Between the curved side hood of a field robot and its angular nose lies an open corner. Design the skin that closes it on the right side, 30 a year.

Positions are (x rearward from the robot's middle, v outward from the tyre plane, z from the ground).
- Hood side: an arc at x = -722, radius 643 mm about v = -320, z = 725, from z = 956 to z = 1,270. The skin ends there; the hood opens, and its own edge lies at x = -716, with 6 mm of gap.
- Nose side: a flat plate with edges from (-1,136, 151, 956) to (-940, 200, 1,060) and on to about (-955, 66, 1,156). From there a sloping cover's edge runs to (-722, 21, 1,270).
- Below: an upright deck lip from (-722, 280) to (-1,000, 193) in x and v, with M6 fixings at x = -950 and -770, z = 932.
- It carries a marker lamp with a 22 mm threaded barrel, seen from the side.
- No dedicated tooling.

The skin has to pass from an arc to straight edges. A pressed double curve would need a die, so I divide it into five flat facets in 2 mm aluminium 5052, laser cut and folded on a press brake.

The main corners on the hood's side lie on its arc, 12.3° apart. A straight edge between two of them strays from the arc by 643 x (1 - cos 6.15°) = 3.7 mm, and the whole edge stays within about 4 mm. Bends that met in a point could not be folded cleanly, so each narrow facet end keeps a width of about 9 mm.

Along the bottom a skirt turns down over the deck's lip to z = 915. It has two 6.6 mm holes for the fixings and stops at x = -1,000, where the lip does. The lamp's 22.3 mm hole is in the lowest facet, which faces sideways most. The nose edges are left plain for welding.

CAD program (CadQuery, mm):

```python
"""Front flank right."""

import math
import cadquery as cq

SKIN = 2  # all covers
CLEAR = {6: 6.6}  # clearance holes, ISO 273
PANEL_HOLE = 22.3
DECK_OUT = 280
HOOD_R = 643
HOOD_CENTRE = (-320, 725)
HOOD_X = -722
KNEE = math.degrees(math.acos((DECK_OUT - HOOD_CENTRE[0]) / HOOD_R))
HOOD_CORNER = 58  # degrees round the hood's centre
SKIRT_Z = 915
NOSE_X = -1136
NOSE_KNEE = 1068
DIAMOND_V, DIAMOND_SIDE, DIAMOND_TOP = (12, 151), (-940, 200), (-955, 66)
SKIRT_SCREW_Z = 932
SKIRT_SCREW_XS, NOTCH_X = (-950, -770), -1000
X, Y, Z = cq.Vector(1, 0, 0), cq.Vector(0, 1, 0), cq.Vector(0, 0, 1)


def sin(degrees):
    return math.sin(math.radians(degrees))


def cos(degrees):
    return math.cos(math.radians(degrees))


def left(x, v, z):
    return cq.Vector(x, -v, z)


def edges_of(points):
    return list(zip(points, points[1:] + points[:1]))


def normal_of(points):
    return sum((a.cross(b) for a, b in edges_of(points)), cq.Vector(0, 0, 0)).normalized()


def moved_in(points, amounts):
    """A flat polygon with each edge moved inward by its amount."""
    normal, out = normal_of(points), []
    ways = [(b - a).normalized() for a, b in edges_of(points)]
    for k, p in enumerate(points):
        turn = ways[k - 1].cross(ways[k]).dot(normal)
        out.append(p + (ways[k] * amounts[k - 1] - ways[k - 1] * amounts[k]) * (1 / turn))
    return out


def polygon_face(points):
    return cq.Face.makeFromWires(cq.Wire.makePolygon(points, close=True))


def slab(points, thickness):
    """A flat plate on a polygon in space; thickness is a vector."""
    return cq.Solid.extrudeLinear(polygon_face(points), thickness)


def common_edge(parent, child):
    for i, (a, b) in enumerate(edges_of(parent)):
        way = (b - a).normalized()
        for j, (c, d) in enumerate(edges_of(child)):
            low, high = sorted(((c - a).dot(way), (d - a).dot(way)))
            if max((p - a).cross(way).Length for p in (c, d)) < 1e-4 and min(high, (b - a).Length) - max(low, 0) > 1:
                return i, j, (d - c).dot(way) > 0
    return None


def folded(t, metal, *facets):
    """Sheet of thickness t on flat facets, each bent from an earlier one along their common edge. metal: the side of the first facet on which it lies."""
    radius, facets = t, [list(facet) for facet in facets]
    if normal_of(facets[0]).dot(metal) < 0:
        facets[0].reverse()
    setbacks, folds = [[0] * len(facet) for facet in facets], []
    for k, child in enumerate(facets[1:], 1):
        p = next(p for p in range(k) if common_edge(facets[p], child))
        if common_edge(facets[p], child)[2]:
            child.reverse()
        i, j, _ = common_edge(facets[p], child)
        way = (facets[p][(i + 1) % len(facets[p])] - facets[p][i]).normalized()
        first, second = normal_of(facets[p]), normal_of(child)
        turn = math.atan2(first.cross(second).dot(way), first.dot(second))
        arm = radius if turn > 0 else -radius - t
        setbacks[p][i] = setbacks[k][j] = arm * math.tan(turn / 2)
        folds.append((p, i, k, j, way, first, turn, arm))
    flats, solids = [moved_in(facet, back) for facet, back in zip(facets, setbacks)], []
    for p, i, k, j, way, normal, turn, arm in folds:
        ends = []
        for pick, corners in ((max, ((p, i), (k, j + 1))), (min, ((p, i + 1), (k, j)))):
            corners = [(f, n % len(flats[f])) for f, n in corners]
            station = pick(flats[f][n].dot(way) for f, n in corners)
            for f, n in corners:
                step = station - flats[f][n].dot(way)
                if abs(step) < t and not (setbacks[f][n] and setbacks[f][n - 1]):
                    flats[f][n] = flats[f][n] + way * step
            ends.append(flats[p][i] + way * (station - flats[p][i].dot(way)))
        root = polygon_face([*ends, ends[1] + normal * t, ends[0] + normal * t])
        centre = ends[0] - normal * arm
        solids.append(cq.Solid.revolve(root, abs(math.degrees(turn)), centre, centre + way * math.copysign(1, turn)))
    solids += [slab(flat, normal_of(facet) * t) for flat, facet in zip(flats, facets)]
    return solids[0].fuse(*solids[1:], tol=1e-4).clean()


def on_line(a, b, x):
    return x, a[1] + (b[1] - a[1]) * (x - a[0]) / (b[0] - a[0])


def drill(d, plane, reach=6):
    return cq.Workplane(plane).circle(d / 2).extrude(reach, both=True)


def on_hood(angle, r=HOOD_R):
    """v and z on the hood's curve."""
    return HOOD_CENTRE[0] + r * cos(angle), HOOD_CENTRE[1] + r * sin(angle)


KNEE_Z = on_hood(KNEE)[1]
FAN_NIB = 9  # the narrow end of each facet of a cowl's flank


def next_corner(a, b, new, corner, boundary, length=FAN_NIB):
    """The fourth corner of a flat facet on the bend a-b: it lies on the plane with the normal boundary, so far from corner."""
    normal = (b - a).cross(new - a)
    way = normal.cross(boundary).normalized()
    return corner + way * math.copysign(length, way.dot(normal.cross(b - a)))


ROOF = [(NOSE_X, NOSE_KNEE), (HOOD_X, on_hood(HOOD_CORNER)[1])]  # x, z
DIAMOND_TIP, DIAMOND_FOOT = left(NOSE_X, DIAMOND_V[0], NOSE_KNEE), left(NOSE_X, DIAMOND_V[1], KNEE_Z)
DIAMOND_PEAK = left(DIAMOND_TOP[0], DIAMOND_TOP[1], on_line(*ROOF, DIAMOND_TOP[0])[1])
DIAMOND_OUT = (DIAMOND_FOOT - DIAMOND_TIP).cross(DIAMOND_PEAK - DIAMOND_TIP).normalized()


def front_flank_bends():
    """Bend lines of the front cowl's flank, from the hood's edge to the diamond."""
    corner = left(*DIAMOND_SIDE, 0)
    corner = corner + Z * ((DIAMOND_TIP - corner).dot(DIAMOND_OUT) / DIAMOND_OUT.z)
    rim = [left(HOOD_X, *on_hood(KNEE + (HOOD_CORNER - KNEE) * k / 3)) for k in range(4)]
    nib = DIAMOND_PEAK + (corner - DIAMOND_PEAK).normalized() * FAN_NIB
    bends = [(rim[0], DIAMOND_FOOT)]
    for new, on_rim in ((corner, False), (rim[1], True), (rim[2], True), (nib, False), (rim[3], True)):
        a, b = bends[-1]
        bends.append((new, next_corner(a, b, new, b, DIAMOND_OUT)) if on_rim else (next_corner(a, b, new, a, X), new))
    (_, before), (top, last) = bends[-2:]
    slope = cq.Vector(ROOF[1][0] - ROOF[0][0], 0, ROOF[1][1] - ROOF[0][1]).cross(Y).normalized()
    bends[-1] = (top, before + (last - before) * ((top - before).dot(slope) / (last - before).dot(slope)))
    return bends


FRONT_BENDS = front_flank_bends()
SKIRT = [(HOOD_X, DECK_OUT), (NOSE_X, DIAMOND_V[1])]  # x, v


def skirt_point(x, z):
    return left(*on_line(*SKIRT, x), z)


def skirt_place(x):
    way = (skirt_point(x + 1, 0) - skirt_point(x, 0)).normalized()
    return cq.Plane(skirt_point(x, SKIRT_SCREW_Z), way, way.cross(Z))


def fan(bends):
    return [[a, b, d, c] for (a, b), (c, d) in zip(bends, bends[1:])]


def side_lamp_place():
    facet = fan(FRONT_BENDS)[0]
    centre = facet[0] * 0.24 + facet[1] * 0.26 + facet[2] * 0.5
    return cq.Plane(centre, facet[1] - facet[0], normal_of(facet))


def make_front_flank_left():
    a, b = FRONT_BENDS[0][0], skirt_point(NOTCH_X, KNEE_Z)
    drop = Z * (SKIRT_Z - KNEE_Z)
    skirt = [a, b, b + drop, a + drop]
    flank = cq.Workplane(obj=folded(SKIN, -Y, *fan(FRONT_BENDS), skirt))
    for x in SKIRT_SCREW_XS:
        flank = flank.cut(drill(CLEAR[6], skirt_place(x)))
    return flank.cut(drill(PANEL_HOLE, side_lamp_place()))


result = make_front_flank_left().mirror("XZ")
```
